- The black edge of a robot's gesturing arm. It joins a back plate to a snap-on lamp cover. Two arms per robot, 4,000 rims a year.
- Datum: the arm's pivot; y toward the shoulder end, z outward from the back plate. The arm is an oval 122 x 226, centred at y -60.
- The back plate lies inside the rim up to z 1. Its four screw bosses end at z 6, at x ±24, y 30 and -150, for 2.2 mm screws put in from outside.
- Stiffening ribs on that plate stand up to z 15 within x ±30, y -136 to 21.
- The cover and a bonded tip sit on the rim at z 15. The cover's four hooks catch at z 6, at x ±46, y -20 and -100. It must come off again for lamp repairs.
- A held arm sees up to 7 N at its tip.

Three things fasten here: plate, cover and tip. One inner ledge serves the first two. It is 2 mm thick, from z 6 to 8. The plate's bosses bear on its underside, the screw heads on its top, and the cover's hooks catch beneath it.

The ledge's opening is 84 x 172 mm, which clears the ribs by about 12 mm at the sides and still leaves material round the 2.6 mm screw holes. Four notches, 8 mm wide, let the hooks through and locate them lengthwise.

The outer wall is about 2.5 mm thick and 15 high. It is moulded in black ABS, so scratches don't show another colour. Each recess widens away from the ledge, so cavity and core part straight up and down, with a radius at the ledge's root. The tip's bonding spigot fits inside the upper recess.

At the shoulder end a notch 8 mm wide and 1 deep takes a blade to prise the cover off.

The part in FreeCAD (millimetres):

```python
"""Flipper rim."""

import math
import FreeCAD as App
import Part
from FreeCAD import Vector

THIN_WALL = 2.5
WELL_WALL = 2
DRAFT = 1
SLOPE = math.tan(math.radians(DRAFT))
CLEAR = {2: 2.4, 2.2: 2.6, 2.9: 3.3, 3: 3.4, 3.5: 4.0, 4: 4.5, 6: 6.4}  # clearance holes
HOOK_W = 8
FLIPPER_MID = -60
FLIPPER_SIZE = (61, 113, 2.4)
RIM_H = 15
LEDGE_Z = 6
LEDGE_OPENING = (84, 172, 26)
RIM_SCREWS = [(-24, 30), (24, 30), (-24, -150), (24, -150)]
COVER_HOOKS = (-20, -100)
COVER_HOOK_SPAN = 92
PRY_NOTCH = (8, 1)


def oval(z, half_x, front, rear, fullness, start=90, count=40):
    """Points round a superellipse at height z."""
    turns = [math.radians(start + 360 * (k + 0.5) / count) for k in range(count)]
    reach = [(abs(math.cos(t)) ** fullness + abs(math.sin(t)) ** fullness) ** (-1 / fullness) for t in turns]
    return [Vector(half_x * r * math.cos(t), (rear if math.sin(t) > 0 else front) * r * math.sin(t), z) for t, r in zip(turns, reach)]


def polar(r, degrees):
    return r * math.cos(math.radians(degrees)), r * math.sin(math.radians(degrees))


def rounded_rectangle(centre, width, height, corner):
    """The outline of a rounded rectangle, level at its centre point."""
    arcs = []
    for side_x, side_y, start in ((1, 1, 0), (-1, 1, 90), (-1, -1, 180), (1, -1, 270)):
        middle = centre + Vector(side_x * (width / 2 - corner), side_y * (height / 2 - corner), 0)
        arcs.append([middle + Vector(*polar(corner, start + turn), 0) for turn in (0, 45, 90)])
    edges = []
    for arc, following in zip(arcs, arcs[1:] + arcs[:1]):
        edges.append(Part.Arc(*arc).toShape())
        edges.append(Part.LineSegment(arc[2], following[0]).toShape())
    return Part.Wire(edges)


def tapered(centre, sizes, depth, draft=DRAFT):
    """A rounded rectangle (width, height, corner) carried upward, widening by the draft."""
    width, height, corner = sizes
    grow = depth * math.tan(math.radians(draft))
    outlines = [
        rounded_rectangle(centre + Vector(0, 0, offset_by), width + 2 * more, height + 2 * more, corner + more)
        for offset_by, more in ((0, 0), (depth, grow))
    ]
    return Part.makeLoft(outlines, True, True)


def flipper_loft(levels):
    """The flipper's outline through levels of (z, margin)."""
    half_x, half_y, fullness = FLIPPER_SIZE
    wires = []
    for z, m in levels:
        curve = Part.BSplineCurve()
        curve.interpolate(
            Points=oval(z, half_x - m, half_y - m, half_y - m, fullness, count=32),
            PeriodicFlag=True,
            Parameters=[float(k) for k in range(33)],
        )
        wires.append(Part.Wire([curve.toShape()]))
    return Part.makeLoft(wires, True, len(wires) == 2, False, 8).translated(Vector(0, FLIPPER_MID, 0))


def flipper_slab(less, z0, z1, draft=DRAFT):
    """The flipper's outline, less a margin, from z0 to z1; it narrows outward by the draft."""
    return flipper_loft([(z0, less), (z1, less + (z1 - z0) * math.tan(math.radians(draft)))])


def rim_recess(less, floor, mouth):
    """From the ledge to one edge of the rim: it widens by the draft, and has a radius round its floor."""
    quarter, way = [polar(WELL_WALL / 2, angle) for angle in (5, 30, 60, 90 - DRAFT)], math.copysign(1, mouth - floor)
    arc = [(floor + way * (quarter[0][0] - down), less + quarter[-1][1] - out) for down, out in quarter]
    return [flipper_loft([arc[-1], (mouth, less - abs(mouth - arc[-1][0]) * SLOPE)]), flipper_loft(arc)]


rim = flipper_slab(0, 0, RIM_H)
rim = rim.cut([*rim_recess(THIN_WALL + 0.1, LEDGE_Z, -1), *rim_recess(THIN_WALL + 0.28, LEDGE_Z + WELL_WALL, RIM_H + 1)])
rim = rim.cut(tapered(Vector(0, FLIPPER_MID, LEDGE_Z - 1), LEDGE_OPENING, 4))
for y in COVER_HOOKS:
    # notches that locate the cover's hooks
    rim = rim.cut(Part.makeBox(COVER_HOOK_SPAN, HOOK_W, 5, Vector(-COVER_HOOK_SPAN / 2, y - HOOK_W / 2, LEDGE_Z - 2.5)))
for x, y in RIM_SCREWS:
    rim = rim.cut(Part.makeCylinder(CLEAR[2.2] / 2, 20, Vector(x, y, -10)))
rim = rim.cut(Part.makeBox(PRY_NOTCH[0], 10, PRY_NOTCH[1], Vector(-PRY_NOTCH[0] / 2, FLIPPER_MID + FLIPPER_SIZE[1] - 5, RIM_H - PRY_NOTCH[1])))

result = rim
Part.show(result)
```
